A ratchet clutch in an ankle brace is switched by two small pins that turn with its drum. One tips the pawl on, the other lifts it off. This disc carries them, and the user moves them to suit each wearer.

- Pins: slotted M2 screws, 5 mm long with 2.3 mm of thread, standing out on the ratchet's side.
- The tip-on pin runs at 20.7 mm radius, the lift-off pin at 16.5 mm. Seen from the ratchet's side and counted anticlockwise from the locking tooth's face, their places are 2.8° and −2.5°, plus any multiple of 15°, all round.
- The disc is clamped between a cord pulley and a ratchet of 30 mm diameter, on a 5.98 mm shaft. Four M2.5 screws pass through: at 9 mm radius at 0°, 90° and 270°, and at 8 mm at 180°.
- 9 N m passes from pulley to ratchet.
- A fixed shroud of 45.8 mm inner diameter surrounds it.
- Keep it light. 40 a year.

Steps of 15° all round mean 24 places for each pin, so the disc has two rings of 24 tapped M2 holes. The user moves a pin by unscrewing it, with no part to slide or slip.

The outer ring sets the diameter. At 45 mm there is 0.8 mm of metal outside the holes and 0.4 mm of air to the shroud. The thickness is 2.4 mm, just over the pins' 2.3 mm of thread.

The torque loads each clamp screw with 9 N m / 35 mm, about 256 N. If friction gave way, the hole walls would bear 256 / (2.5 × 2.4) = 43 MPa, which 6061-T6 takes easily.

The blank is turned with its 6 mm bore, so rim and bore agree; the holes are then drilled and tapped in one clamping. Four 5.5 mm windows between the clamp screws save weight.

The clamp holes also line up with the disc turned over, which would put the pins' places 5.6° and 5° out. The rim is chamfered on one side only, and that side must face the pulley.

The model, in CadQuery:

```python
"""Timing disc, built up from the face that lies on the pulley."""

import math
import cadquery as cq


def sin(angle):
    return math.sin(math.radians(angle))


def cos(angle):
    return math.cos(math.radians(angle))


def polar(radius, angle, centre=(0, 0)):
    return (centre[0] + radius * cos(angle), centre[1] + radius * sin(angle))


CLEAR = {2.5: 2.7, 3: 3.4, 4: 4.5}  # clearance hole for each thread
LEAD = 0.3  # lead-in of shafts and seats
DRUM_D = 45
DISC_T = 2.4
SEAT_D = 6
STACK_R = 9
STACK_KEY_R = 8
STACK_SCREWS = [polar(STACK_KEY_R if angle == 180 else STACK_R, angle) for angle in range(0, 360, 90)]
RATCHET_WINDOWS, RATCHET_WINDOW_D = [polar(8.2, angle) for angle in range(45, 360, 90)], 5.5
TEETH = 24
PIN_D = 2
OUTER_RING, INNER_RING = (20.7, 2.8), (16.5, -2.5)  # radius, and angle of the first of 24 tapped holes; the outer pin stands clear of the locked pawl, however the disc lies on its screws


disc = (
    cq.Workplane("XY")
    .circle(DRUM_D / 2)
    .circle(SEAT_D / 2)
    .extrude(DISC_T)
    .faces("<Z")
    .edges()
    .chamfer(LEAD)
)
disc = disc.faces(">Z").workplane().pushPoints(STACK_SCREWS).hole(CLEAR[2.5])
disc = disc.faces(">Z").workplane().pushPoints(RATCHET_WINDOWS).hole(RATCHET_WINDOW_D)
for radius, first in (OUTER_RING, INNER_RING):
    disc = disc.faces(">Z").workplane().polarArray(radius, first, 360, TEETH).hole(PIN_D)

result = disc
```
